This is the lower length of the refrigerant coil that cools a centrifuge's stainless bowl from outside; it draws heat from the wall and leads the vapour on to the suction pipe. Measured from the bowl's underside, the wall is a cylinder of 242 mm outside radius from 31 mm upward, the upper length meets this one at 93.5 mm on the far side over a nipple of 6.3 mm diameter, and the outlet drops through a 16 mm hole in the guard's floor, 246 mm out and 28 mm off the centre line, to end at -84 mm in a suction pipe of 8.2 mm bore. A guard ring of 260 mm inside radius leaves room for coil and foam, the refrigerant may reach 25 bar, and 1,200 are needed a year.

Copper carries heat well, solders to the bowl and brazes to the next pipe. Soft tube can also be wound to the wall's curve.

The tube is 8 mm with a 0.8 mm wall. Its 6.4 mm bore takes the nipple, and its outside slips into the suction pipe. At 25 bar the wall carries 2.5 x 6.4 / (2 x 0.8) = 10 MPa, little even for soft copper.

The winding's centre line has 246.1 mm radius, which leaves 0.1 mm between tube and wall for solder. The first turn starts 34 mm up, just above the bowl's corner; more than 3 mm lower it would lose touch with the wall. From there three and a half turns at 17 mm pitch climb to the joint on the far side. No point of the wall between turns lies more than 8.5 mm above or below a tube's centre line.

The outlet turns down through a 16 mm bend, two tube diameters, and passes the guard's hole with 4 mm all round.

The model, in build123d:

```python
"""Evaporator. The origin lies on the bowl's centre line, 164 mm below the bowl's underside."""

from math import asin, cos, degrees, radians
from build123d import *

Y = Vector(0, 1, 0)
Z = Vector(0, 0, 1)
CUT = Mode.SUBTRACT
AXIS = Vector(272, 320, 0)
BOWL_R = 241
BOWL_T = 1
COIL_D = 8
COIL_WALL = 0.8
COIL_PITCH = 17
COIL_TURNS = 7
COIL_Z = 198
COIL_ENDS = (80, 342)
COIL_TAIL = 28
COIL_R = BOWL_R + BOWL_T + COIL_D / 2 + 0.1
COIL_LEAD = degrees(asin(COIL_PITCH / (4 * COIL_R)))
COIL_OUT, COIL_IN = (AXIS + (COIL_R * cos(radians(COIL_LEAD)), s * COIL_TAIL, z) for s, z in zip((-1, 1), COIL_ENDS))


def winding(centre, r, pitch, turns, before, after, bend):
    """A tube wound in rising half turns from x = r toward +y, between two runs of corners."""
    reach = r * cos(asin(pitch / (4 * r)))
    ends = [centre + (reach * (-1) ** i, 0, pitch * i / 2) for i in range(round(2 * turns) + 1)]
    with BuildLine() as path:
        FilletPolyline(*before(ends[0]), ends[0], radius=bend)
        for i, pair in enumerate(zip(ends, ends[1:])):
            TangentArc(*pair, tangent=Y * (-1) ** i)
        FilletPolyline(ends[-1], *after(ends[-1]), radius=bend)
    return path.wire()


def coil_path(upper):
    edges = winding(Z * COIL_Z, COIL_R, COIL_PITCH, COIL_TURNS, lambda p: [COIL_OUT - AXIS, p - Y * COIL_TAIL],
                    lambda p: [p + Y * COIL_TAIL, COIL_IN - AXIS], 2 * COIL_D).order_edges()
    return Wire(edges[len(edges) // 2:] if upper else edges[:len(edges) // 2])


upper = False
path = coil_path(upper)
d = COIL_D
wall = COIL_WALL

with BuildPart() as piece:
    with BuildSketch(Plane(path @ 0, z_dir=path % 0)):
        Circle(d / 2)
        Circle(d / 2 - wall, mode=CUT)
    sweep(path=path)

result = piece.part
```
